Where a spindle motor's shaft leaves its housing, coolant splashes must be kept from the front bearing at speeds up to 10,000 rpm, for years and without wear. This rotating ring does it together with a fixed bearing cap. Depths run from the flange face into the motor: the shaft is 28 mm up to 1 mm depth, then 28.2 mm up to 6.2 mm; a locknut of 45 mm outside diameter has its face at 6 mm. The cap's face lies at 3.8 mm, with a bore of 53 mm down to 6.5 mm and 46 mm beyond. The ring is fitted last, over the 60 mm long output end, must come off again for bearing service, and may stand up to 3 mm in front of the flange face. 20,000 a year.

A rubbing lip would wear and heat at 10,000 rpm, so the seal is a labyrinth. The hub, 52 mm in diameter, turns inside the cap's 53 mm bore and stops on the locknut at 6 mm; that leaves 0.5 mm all round and 0.5 mm to the cap's inner step. In front a 62 mm rim covers the gap and throws liquid outward at 32 m/s.

The bore is 28.17 mm. It slides freely over the 28 mm output end and grips the 28.2 mm seat by 0.03 mm, so no screw is needed.

For removal, the back of the rim is cut away outside 56 mm, which leaves 2 mm between rim and cap for a puller's toes. Inside that, the back stays 0.5 mm from the cap.

It is turned from 11SMnPb30 bar, which cuts cleanly, and blackened. The front face is dished in three steps and stands 0.5 mm ahead of the flange.

The model, in CadQuery:

```python
"""Slinger."""

import cadquery as cq

FRONT_BEARING_AT = 13
NUT_W = 7
NUT_AT = FRONT_BEARING_AT - NUT_W
SLINGER_SEAT_D = 28.2
CAP_FACE = 3.8
SLINGER_D, SLINGER_FACE = 62, -0.5
SLINGER_STEPS = [(52, 0.3), (45, 0.9), (38, 1.6)]  # diameter and station of each dished step
SLINGER_HUB_D, SLINGER_PRESS, SEAL_GAP = 52, 0.03, 0.5
PULLER_D, PULLER_GAP = 56, 2  # a puller's toes reach behind the rim


def slinger_section():
    """At the motor's stations: the outside from front to back, then the bore and the dished face from back to front. Its hub stops on the locknut."""
    rim, hub, bore, back = SLINGER_D / 2, SLINGER_HUB_D / 2, (SLINGER_SEAT_D - SLINGER_PRESS) / 2, CAP_FACE - SEAL_GAP
    dish, z = [], SLINGER_FACE
    for d, deeper in SLINGER_STEPS:
        dish += [(d / 2, z), (d / 2 - (deeper - z), deeper)]
        z = deeper
    ledge = [(r, CAP_FACE - PULLER_GAP) for r in (rim, PULLER_D / 2)]
    outside = [(rim - 0.5, SLINGER_FACE), (rim, SLINGER_FACE + 0.5), *ledge, (PULLER_D / 2, back), (hub, back), (hub, NUT_AT)]
    return outside, [(bore + 0.4, NUT_AT), (bore, NUT_AT - 0.4), (bore, z), *dish[::-1]]


outside, inside = slinger_section()
result = cq.Workplane("XZ").polyline(outside + inside).close().revolve(360, (0, 0), (0, 1))
```
